I need a screw that holds an aluminium end cover on an air cylinder and also serves as the customer's mounting point. Four go into each cylinder, so 20,000 a year.

Take the underside of the head as datum. The head sits in an 11 mm seat, 7.1 mm deep, and must not stand out of it. The shank passes 4.9 mm of cover through an 8.5 mm hole, then enters an M8 × 1 thread in the aluminium barrel. Nothing may reach more than 15.8 mm below the datum, where a moving guide rod's tail arrives. The channel there must breathe through the screw.

From outside, the customer fits an M5 bolt on the axis and a 9 mm centring sleeve, 2.1 mm deep.

Two screws share up to 1.6 kN at each stop, and the joint must stay shut from −20 to 80 °C.

At 20,000 a year the screw is cold headed from 23MnB4 with its socket, and its outer thread is rolled. It is then drilled and tapped M5 right through, tempered to class 8.8 and zinc plated.

The 10.5 mm head leaves only 0.25 mm all round in its seat, so no spanner fits outside. The drive is a twelve-point socket, 7.1 mm across flats, for a 7 mm key. It lies below the sleeve's seat, and a short cone leads the key in.

Between the M5 thread and the root of the M8 × 1 thread the wall is (6.77 − 5) / 2 = 0.9 mm, an area of about 16 mm². Tightening to 5 N m gives an estimated 3.5 kN, or some 215 MPa, which class 8.8 carries well.

The shank is 15 mm long. That puts 10.1 mm of thread into the aluminium and ends 0.8 mm short of the guide rod's limit.

The model, in CadQuery:

```python
"""Cover screw."""

import math
import cadquery as cq

BREAK = 0.1  # at the mouths of plain holes
POINT = math.tan(math.radians(20))  # length of a 140 degree drill point for each mm of radius
MOUNT_THREAD = 5
CENTRING_D = 9  # nominal diameter of the centring sleeve
SLEEVE_SEAT_D = CENTRING_D + 0.03  # F9 over each mounting thread, for a centring sleeve
CENTRING_DEPTH = 2.1
SCREW_HEAD_D = 10.5
SCREW_HEAD_H = 7
SCREW_EDGE = 0.2
SOCKET_AF = 7.1  # twelve points, for a 7 mm key
SOCKET_MOUTH_D = 8.4  # a cone leads the key in between the teeth
SOCKET_MOUTH_DEPTH = CENTRING_DEPTH + 0.4
SOCKET_TEETH_DEPTH = 4.6
SOCKET_FLOOR_D = 7.3
SOCKET_DEPTH = 5
SCREW_THREAD = 8
SCREW_L = 15
SCREW_TIP = 0.6


def revolved(*points):
    """A round piece through (diameter, z) points."""
    return (
        cq.Workplane("XZ")
        .polyline([(d / 2, z) for d, z in points])
        .close()
        .revolve(360, (0, 0), (0, 1))
    )


def socket_teeth():
    hexagon = (
        cq.Workplane("XY", origin=(0, 0, SCREW_HEAD_H))
        .polygon(6, SOCKET_AF / math.cos(math.radians(30)))
        .extrude(-SOCKET_TEETH_DEPTH)
    )
    return hexagon.union(hexagon.rotate((0, 0, 0), (0, 0, 1), 30))


head = cq.Workplane("XY").circle(SCREW_HEAD_D / 2).extrude(SCREW_HEAD_H).faces(">Z").edges().chamfer(SCREW_EDGE)
shank = cq.Workplane("XY").circle(SCREW_THREAD / 2).extrude(-SCREW_L).faces("<Z").edges().chamfer(SCREW_TIP)

bore = revolved(
    (0, SCREW_HEAD_H),
    (SLEEVE_SEAT_D + 2 * BREAK, SCREW_HEAD_H),
    (SLEEVE_SEAT_D, SCREW_HEAD_H - BREAK),
    (SLEEVE_SEAT_D, SCREW_HEAD_H - CENTRING_DEPTH),
    (SOCKET_MOUTH_D, SCREW_HEAD_H - CENTRING_DEPTH),
    (SOCKET_FLOOR_D, SCREW_HEAD_H - SOCKET_MOUTH_DEPTH),
    (SOCKET_FLOOR_D, SCREW_HEAD_H - SOCKET_DEPTH),
    (MOUNT_THREAD, SCREW_HEAD_H - SOCKET_DEPTH - (SOCKET_FLOOR_D - MOUNT_THREAD) / 2 * POINT),
    (MOUNT_THREAD, -SCREW_L),
    (0, -SCREW_L),
)

result = head.union(shank).cut(bore).cut(socket_teeth())
```
